This sheet closes the magnetic circuit round twelve wound teeth in a servo motor; the stack of sheets, 115 mm long, is also the motor's outer wall. All sizes are from the motor axis.

- Teeth: 9 mm wide, tips at 50.5 radius, at 15° and every 30° on. They must be held against 56 N m in all and earthed by metal contact.
- Bobbins on the teeth reach 49.15 radius and are 19 wide there.
- M5 tie screws pass at (±50.3, ±30.8).
- M8 flange screws at (±46, ±46), in front of the stack, need room for a key from behind.
- Sides no further than 58 from the axis.

The field alternates at 130 Hz. The stack will be joined by a seam outside, which mustn't stand proud. 1,380,000 sheets a year.

An alternating field calls for thin, insulated sheet: M400-50A, 0.5 mm, stamped in a progressive die.

The inside is twelve-sided, 49.35 mm to the flats, which clears the bobbins by 0.2 mm. A notch 9.06 mm wide takes each tooth. Its floor lies at 50.47 mm, 0.03 mm less than the tip, so a yoke fitted hot grips every tooth and earths it. The notch's sides take the torque.

With three phases the yoke carries about 0.58 of a tooth's flux, equal to 5.2 mm of width. Between teeth its narrowest place, in the middle of each outer side, has 5.9 mm; in each corner 5.5 mm is left behind a tooth's notch.

Outside, four flats lie 57 mm from the axis. Each corner is hollowed to a 9 mm radius round the flange screw's line for the key, and rounded ridges keep about 3.5 mm of metal outside the 5.5 mm tie holes. Every flat has six grooves 0.5 mm deep; a weld seam can lie in the floor of one.

CAD program (build123d, mm):

```python
"""Yoke lamination."""

import math
from build123d import *

CLEAR = {3: 3.4, 4: 4.5, 5: 5.5}
BOLT_PCD = 130
FLAT = 57
CHANNEL_R = 9  # key room behind each flange bolt
RIDGE_R = 10
RIDGE_TURN = 10  # degrees by which a ridge's centre lies round from its channel's side
GROOVE_FIRST = 20
GROOVE_PITCH = 5
GROOVE_COUNT = 3
GROOVE_W = 2.8
GROOVE_DEPTH = 0.5
TIE_PCD = 118
TIE_ANGLE = 31.5
SHEET = 0.5  # with its coating. Every stack is built to height under load, within 0.25, by adding or leaving out sheets: the counts are nominal
TEETH = 12
TOOTH_ANGLE = 360 / TEETH
FIRST_TOOTH = TOOTH_ANGLE / 2
TOOTH_W = 9
TOOTH_TIP = 50.5
TOOTH_PRESS = 0.03  # on the radius: the yoke is shrunk on the bare tips, and so earths every sheet of the star
YOKE_R = 49.35  # to the flats inside, 0.2 clear of the bobbins
GLUE = 0.03


def polar(radius, angle):
    return radius * math.cos(math.radians(angle)), radius * math.sin(math.radians(angle))


def four(x, y):
    return [(x, y), (-x, y), (-x, -y), (x, -y)]


def level(z):
    return Plane.XY.offset(z)


BOLT_SPOTS = four(*polar(BOLT_PCD / 2, 45))
TIE_SPOTS = four(*polar(TIE_PCD / 2, TIE_ANGLE))
GROOVE_YS = sorted(way * (GROOVE_FIRST + GROOVE_PITCH * k) for way in (-1, 1) for k in range(GROOVE_COUNT))


def groove_section(flat, y):
    mouth, floor = GROOVE_W / 2, GROOVE_W / 2 - GROOVE_DEPTH
    return [(flat, y - mouth), (flat - GROOVE_DEPTH, y - floor), (flat - GROOVE_DEPTH, y + floor), (flat, y + mouth)]


def stack_outline(grow=0, z=0, grooves=(), sunk=0):
    """Four flats, each between two round ridges, and a channel at each corner."""
    bolt, flat = Vector(*BOLT_SPOTS[0]), FLAT + grow - sunk
    outward = Vector(*polar(1, RIDGE_TURN - 90))
    ridge, ridge_r = bolt + outward * (CHANNEL_R + RIDGE_R), RIDGE_R + grow
    crease = ridge.Y + math.sqrt(ridge_r**2 - (flat - ridge.X) ** 2)
    turn = bolt + outward * (CHANNEL_R - grow)
    with BuildLine() as quarter:
        Polyline((flat, -crease), *[point for y in grooves for point in groove_section(flat, y)], (flat, crease))
        RadiusArc((flat, crease), turn, -ridge_r)
        RadiusArc(turn, (turn.Y, turn.X), CHANNEL_R - grow)
        RadiusArc((turn.Y, turn.X), (crease, flat), -ridge_r)
    with BuildSketch(level(z)) as outline:
        make_face([edge.rotate(Axis.Z, 90 * k) for k in range(4) for edge in quarter.edges()])
    return outline.sketch


def yoke_sketch():
    with BuildSketch() as sheet:
        add(stack_outline(grooves=GROOVE_YS))
        with Locations(*TIE_SPOTS):
            Circle(CLEAR[5] / 2, mode=Mode.SUBTRACT)
    return sheet.sketch


with BuildPart() as lamination:
    with BuildSketch():
        add(yoke_sketch())
        RegularPolygon(YOKE_R, TEETH, major_radius=False, mode=Mode.SUBTRACT)
        with PolarLocations(TOOTH_TIP - TOOTH_PRESS - 2, TEETH, FIRST_TOOTH):
            Rectangle(4, TOOTH_W + 2 * GLUE, mode=Mode.SUBTRACT)
    extrude(amount=SHEET)

result = lamination.part
```
